A 69 kg walking robot needs soles that grip polished hall floors and soften its steps. One foot carries up to 700 N standing, more on landing.

Take the ankle's centre, seen from above, as the datum; y points to the back.
- The sole is bonded under a flat aluminium plate, 244 × 88 mm.
- Screw heads stand out under that plate and must not touch the floor. M5, 8.5 mm across and 5 high: (0, −42), (±6, 0), (0, 44), (0, 82). M4, 7 mm across and 4 high: (±24, −85), (±19, 94).
- A shoe cover ends at the plate's underside. Its edge is 100 mm wide and runs from y = −152 to 108; the sole should close it from below.

Thickness: no more than 12 mm, to keep the ankle low. Left and right feet have the same plate. 2,000 a year.

Grip and softness both ask for natural rubber, though it springs back more than it damps. As the underside is flat, I die-cut the sole from 10 mm sheet; a mould would add nothing that the floor needs.

The outline is symmetrical, so one die serves both feet. It is 262 mm long and 102 wide, nearly flush with the shoe's edge at the sides and up to 4 mm outside it at the corners, and so closes the shoe from below.

Through-holes clear the screw heads: 10 mm for each single M5, 8 mm for each M4, and one 23 mm hole for the pair at the ankle. With 10 mm of rubber the M5 heads stay 5 mm off the floor and the M4 heads 6 mm.

About 23,000 mm² remain, and the plate backs 16,700 of them, so standing on one foot presses the rubber there with up to 0.04 N/mm². Glue on the plate's face holds it. A worn sole is peeled off and replaced.

CAD program (CadQuery, mm):

```python
"""Sole."""

import math
import cadquery as cq

ANKLE_Z = 62
SOLE = 10
SHOE_SCREWS = [(-24, -85), (24, -85), (-19, 94), (19, 94)]
SOLE_EDGE = [(24, -153, 34), (52, -108, 110), (49, 10, 400), (42, 109, 36)]
SOLE_HOLES = [(0, -42, 10), (0, 0, 23), (0, 44, 10), (0, 82, 10), *[(x, y, 8) for x, y in SHOE_SCREWS]]  # x, y and diameter, for the screw heads


def outline(plane, *points):
    """A polygon of corners (u, v, radius of the corner)."""
    tips = [cq.Vector(u, v, 0) for u, v, _ in points]
    profile = plane
    for k, (_, _, radius) in enumerate(points):
        here = tips[k]
        a, b = (tips[k - 1] - here).normalized(), (tips[(k + 1) % len(tips)] - here).normalized()
        half = a.getAngle(b) / 2
        start = here + a * (radius / math.tan(half))
        middle = here + (a + b).normalized() * (radius / math.sin(half) - radius)
        end = here + b * (radius / math.tan(half))
        profile = profile.lineTo(start.x, start.y) if k else profile.moveTo(start.x, start.y)
        profile = profile.threePointArc((middle.x, middle.y), (end.x, end.y))
    return profile.close()


def both_sides(plane, *half):
    """An outline that is symmetric about u = 0, from its right half."""
    return outline(plane, *half, *[(-u, v, radius) for u, v, radius in reversed(half)])


bottom = cq.Workplane("XY", origin=(0, 0, -ANKLE_Z))
sole = both_sides(bottom, *SOLE_EDGE).extrude(SOLE)

for x, y, d in SOLE_HOLES:
    sole = sole.cut(cq.Workplane("XY", origin=(x, y, -ANKLE_Z)).circle(d / 2).extrude(SOLE))

result = sole
```
